Design the last gear of a toy car's wheel drive. It turns at 140 rpm at most, round a greased plastic journal, and hands its torque to a separate coupling above: 13 N m for moments, 27 N m for 3 s when the wheel jams.

Take the thrust face under it, 43 mm across, as zero. The journal measures 35.4 mm there and 34.7 mm at height 34.2. The driving pinion is acetal: 10 teeth, module 2, shift +0.3, 52 mm away, free from 0.2 to 25 mm, tapering 0.6 degrees and narrowest at the bottom. Backlash is 0.28 mm, ratio 4.2.

Above 25.2 mm another wheel comes within 24 mm of the axis. Another gear limits the radius to 44.4 mm lower down. The coupling has five dogs, gated on their tips and equally spaced, 28.2 to 34.2 mm up, between radii of 17.5 and 21.3 mm. Each spans 36 degrees, less 0.13 mm a side at the tip, where its edges are chamfered by 1 mm. 100,000 a year, outdoors.

Shock from the road wheel reaches this gear before any other, so I use PA6, which is tough and pairs well with the acetal pinion. It swells when damp, which the 0.3 mm left under the gear partly allows for.

The ratio sets 42 teeth. At 27 N m one tooth takes about 630 N at its tip. With a 24 mm face and a root 3.6 mm thick that makes 43 MPa, just under the yield of moist PA6, so the face uses nearly all the height available. The teeth taper by 0.6 degrees, against the pinion.

A solid disc would sink. A 3.2 mm rim is backed by a 2.2 mm web in the middle and 21 ribs on each side, one at every second tooth gap.

Above the teeth only a 43 mm hub goes on, clear of the neighbouring wheel. It ends in five dogs, 6 mm high, with roots rounded to 1 mm. Notches in the gaps clear the gate stubs on the coupling's dogs.

CAD program (CadQuery, mm):

```python
"""Output gear, at its height in the gearbox: the thrust face under it lies at z = 2.8."""

import math
import cadquery as cq

WALL = 2
DRAFT = 1
FINE_DRAFT = 0.6  # teeth, journal and the bore that runs on it
LEAD_IN = 0.5
MODULE, WHEEL, SHIFT, FACE, BACKLASH = 2, 42, 0.3, 24, 0.28  # the driving pinion to this gear
PRESSURE_ANGLE = 20


def polar(radius, angle):
    return radius * math.cos(math.radians(angle)), radius * math.sin(math.radians(angle))


def lean(height, draft=DRAFT):
    return height * math.tan(math.radians(draft))


PAD_DRAFT = 5
THRUST_H = 0.8
JOURNAL_R, JOURNAL_Z = 17.2, 50
OUT_END_PLAY = 0.3
ROOT_ROUND = 0.35  # height of a root's rounding, in modules
HUB_STEP = 0.05
POCKET_CORNER_R, POCKET_FLOOR_R = 1, 0.6
JOURNAL_PLAY = 0.15  # a side
OUT_HUB_R = 21.5
OUT_Z = WALL + THRUST_H + OUT_END_PLAY
OUT_RIM, OUT_WEB, OUT_RIBS, OUT_RIB = 3.2, 2.2, WHEEL // 2, 1.1  # the web, and a rib at one root of every tooth, back the rim
DOG_Z, DOG_H, DOG_PLAY = 31, 6, 0.15  # face dogs between output gear and coupling, with their play a side
DOG_ROOT_R = 1  # the dogs' tips have a chamfer of the same size, which clears it and leads them in
RELIEF_W, RELIEF_DEPTH = 4, 1.2  # a notch in each gap's floor clears the gate's stub on the dog that seats there
LOBES = 5


def prism(outline, root_z, tip_z, draft=DRAFT, edge=0):
    """An outline extruded with draft from its root to its tip, upward or downward; edge rounds the tip."""
    solid = outline.extrude(abs(tip_z - root_z), taper=draft)
    if edge:
        solid = solid.edges(">Z").fillet(edge)
    if tip_z < root_z:
        solid = solid.mirror("XY")
    return solid.translate((0, 0, root_z))


def around(solid, count, start=0):
    """Copies of a solid, spaced evenly about the output's axis."""
    return cq.Workplane("XY").polarArray(0, start, 360, count).eachpoint(lambda loc: solid.val().moved(loc))


def journal_r(z):
    return JOURNAL_R + lean(JOURNAL_Z - z, FINE_DRAFT)


ROOT_R = MODULE * (WHEEL / 2 - 1.25 - SHIFT)
TIP_R = MODULE * (WHEEL / 2 + 1 - SHIFT)


def tooth_outline(z, grow=0):
    """Involute teeth with round roots, the first on +x; grow moves the whole outline outward."""
    pressure = math.radians(PRESSURE_ANGLE)
    pitch_r = MODULE * WHEEL / 2
    base_r = pitch_r * math.cos(pressure)
    thickness = MODULE * (math.pi / 2 - 2 * SHIFT * math.tan(pressure)) - BACKLASH / 2
    half_at_base = thickness / 2 / pitch_r + math.tan(pressure) - pressure + grow / base_r
    root, top = ROOT_R + grow, TIP_R + grow
    foot = max(base_r, root + ROOT_ROUND * MODULE)
    first, last = (math.sqrt((r / base_r) ** 2 - 1) for r in (foot, top))
    rolls = [math.sqrt(first**2 + (last**2 - first**2) * k / 5) for k in range(6)]
    flank = [(base_r * math.hypot(1, roll), math.degrees(half_at_base - roll + math.atan(roll))) for roll in rolls]
    step = 360 / WHEEL
    outline = cq.Workplane("XY", origin=(0, 0, z))
    for k in range(WHEEL):
        turn = k * step
        rise = [polar(r, turn - angle) for r, angle in flank]
        fall = [polar(r, turn + angle) for r, angle in reversed(flank)]
        outline = (
            outline.spline(rise)
            .threePointArc(polar(top, turn), fall[0])
            .spline(fall)
            .threePointArc(polar(root, turn + step / 2), polar(foot, turn + step - flank[0][1]))
        )
    return outline.close().val()


def toothed(low, high, full_at, draft=FINE_DRAFT):
    """A moulded ring of teeth that tapers upward, and has its nominal size at the height full_at."""
    outlines = [tooth_outline(z, lean(full_at - z, draft)) for z in (low, high)]
    return cq.Workplane(obj=cq.Solid.makeLoft(outlines, True))


def sector(inner_r, outer_r, count, web, corner):
    """One of the pockets between a hub, a rim and their ribs, on +x."""
    inner, outer = (180 / count - math.degrees(math.asin(web / 2 / r)) for r in (inner_r, outer_r))
    return (
        cq.Workplane("XY")
        .moveTo(*polar(inner_r, -inner))
        .lineTo(*polar(outer_r, -outer))
        .threePointArc((outer_r, 0), polar(outer_r, outer))
        .lineTo(*polar(inner_r, inner))
        .threePointArc((inner_r, 0), polar(inner_r, -inner))
        .close()
        .offset2D(-corner)
        .offset2D(corner)
    )


def dog_gap(grow=0):
    """The outline of the gap on +x between the dogs that join the output gear and the coupling."""
    half, inner, outer = 90 / LOBES, JOURNAL_R - WALL, OUT_HUB_R + 2 * WALL
    return (
        cq.Workplane("XY")
        .polyline([polar(inner, -half), polar(outer, -half), polar(outer, half), polar(inner, half)])
        .close()
        .offset2D((DOG_PLAY + lean(DOG_H)) / 2 + grow, "intersection")
    )


low, high = OUT_Z, OUT_Z + FACE
middle = (low + high) / 2
dog_tip = DOG_Z + DOG_H

gear = toothed(low, high, middle)
for face_z, way in ((low, -1), (high, 1)):
    plan = sector(OUT_HUB_R, ROOT_R - OUT_RIM, OUT_RIBS, OUT_RIB, POCKET_CORNER_R)
    pocket = prism(plan, face_z, middle + way * OUT_WEB / 2, edge=POCKET_FLOOR_R)
    gear = gear.cut(around(pocket, OUT_RIBS, 180 / OUT_RIBS + 180 / WHEEL))

hub = prism(cq.Workplane("XY").circle(OUT_HUB_R - HUB_STEP), high, dog_tip)
gear = gear.union(hub)

# the journal's bore, with a 45 degree lead-in at its mouth; it widens again between the dogs
mouth_r, neck_r = (journal_r(z) + JOURNAL_PLAY for z in (low, DOG_Z))
bore = (
    cq.Workplane("XZ")
    .polyline([
        (0, low),
        (mouth_r + LEAD_IN, low),
        (mouth_r - lean(LEAD_IN, FINE_DRAFT), low + LEAD_IN),
        (neck_r, DOG_Z),
        (neck_r + lean(DOG_H, FINE_DRAFT), dog_tip),
        (0, dog_tip),
    ])
    .close()
    .revolve(360, (0, 0, 0), (0, 1, 0))
)
gear = gear.cut(bore)

# the five gaps between the dogs, their chamfered mouths, and the notches in their floors
gap = prism(dog_gap(), dog_tip, DOG_Z, edge=DOG_ROOT_R)
mouth = prism(dog_gap(DOG_ROOT_R), dog_tip, dog_tip - 2 * DOG_ROOT_R, draft=45)
notch = prism(cq.Workplane("XY").center(JOURNAL_R + WALL, 0).rect(3 * WALL, RELIEF_W), DOG_Z, DOG_Z - RELIEF_DEPTH, PAD_DRAFT)
for tool in (gap, mouth, notch):
    gear = gear.cut(around(tool, LOBES))

result = gear
```
